To start the engine, a 1 kW electric starter throws an 11-tooth pinion into teeth round the flywheel. The pinion has module 2.5 and a 20 degree pressure angle, and its axis lies 158.75 mm from the crankshaft's. The cast-iron flywheel offers a ground seat 265.7 mm across and 14 mm wide, open to the front, with a 280 mm shoulder behind. At about 120 rpm of cranking the teeth pass 80 Nm to the flywheel, and the pinion strikes them end-on as it enters. Everything must stay within 310 mm across to clear the clutch housing's pan. Yearly need: 100,000.

The centre distance settles the count: 2 × 158.75 / 2.5 − 11 = 116 teeth, 295 mm over the tips. I cut them 0.25 mm thin at the pitch circle so that the pinion enters with play. That play alone is too little to find: against square tooth ends the pinion would often butt and chew their edges. So the front end of each tooth (at x = 632) has a chamfer on both flanks, 0.7 mm into the tooth's thickness at the pitch circle and 2 mm along it, cut before hardening; this widens the play at the mouth to 0.25 + 2 × 0.7 = 1.65 mm, and leaves the tooth a crest of about 0.6 mm there. The ring must go on with its chamfers to the front, away from the shoulder.

The pinion's blows call for hard teeth, so the ring is steel C45, sawn from tube, hobbed, chamfered and hardened, then ground in the bore. It is 14 mm wide, to fill the seat, and has 9 mm of metal under the tooth roots.

The bore is 265.6 mm, 0.1 mm under the seat. On a rigid wheel that means about 79 MPa of hoop stress and 5 MPa of grip, good for some 990 Nm by friction. Half of that would still be far above 80 Nm, so no screws or welds are needed. Heating the ring by 100 °C opens it 0.3 mm, enough to drop it on.

CAD program (CadQuery, mm):

```python
"""Ring gear."""

from math import acos, cos, pi, radians, sin, tan
import cadquery as cq

BACKLASH = 0.25
RING_MODULE = 2.5
RING_TEETH = 116
RING_BORE = 265.6
RING_X = (632, 646)
LEAD_IN, LEAD_IN_L = 0.7, 2  # chamfer on the front of both flanks: into the tooth's thickness, and along it


def teeth(plane, module, count, flank=20):
    """The outline of an involute wheel with a tooth on the u axis."""
    r, alpha = module * count / 2, radians(flank)
    base, root, tip = r * cos(alpha), r - 1.25 * module, r + module
    involute = lambda a: tan(a) - a
    half = lambda s: pi / 2 / count - BACKLASH / r / 2 + involute(alpha) - involute(acos(base / s))
    on = lambda s, t: (s * cos(t), s * sin(t))
    outline = plane.moveTo(*on(root, -half(root)))
    for t in (2 * pi * k / count for k in range(count)):
        outline = (
            outline.threePointArc(on(r, t - half(r)), on(tip, t - half(tip)))
            .lineTo(*on(tip, t + half(tip)))
            .threePointArc(on(r, t + half(r)), on(root, t + half(root)))
            .lineTo(*on(root, t + 2 * pi / count - half(root)))
        )
    return outline.close()


def lead_in(flank=20):
    """Wedges that chamfer the front of both flanks in every tooth gap."""
    r, gap, slope = RING_MODULE * RING_TEETH / 2, pi * RING_MODULE / 2 + BACKLASH, tan(radians(flank))
    # Each wedge reaches from just above the roots to past the tips
    corners = [(h * RING_MODULE, s) for h, s in ((-1.2, -1), (1.1, -1), (1.1, 1), (-1.2, 1))]
    wide = lambda x: gap / 2 + LEAD_IN * (1 - x / LEAD_IN_L)
    section = lambda x: [(r + h, s * (wide(x) + h * slope)) for h, s in corners]
    start, end = -0.1, LEAD_IN_L + 1  # from ahead of the ring to where the wedge is clear of the flanks
    wedge = (
        cq.Workplane("YZ", origin=(RING_X[0] + start, 0, 0))
        .polyline(section(start))
        .close()
        .workplane(offset=end - start)
        .polyline(section(end))
        .close()
        .loft(ruled=True)
    )
    turns = [360 * (k + 0.5) / RING_TEETH for k in range(RING_TEETH)]
    return cq.Compound.makeCompound([wedge.rotate((0, 0, 0), (1, 0, 0), a).val() for a in turns])


result = (
    teeth(cq.Workplane("YZ", origin=(RING_X[0], 0, 0)), RING_MODULE, RING_TEETH)
    .moveTo(0, 0)
    .circle(RING_BORE / 2)
    .extrude(RING_X[1] - RING_X[0])
    .cut(lead_in())
)
```
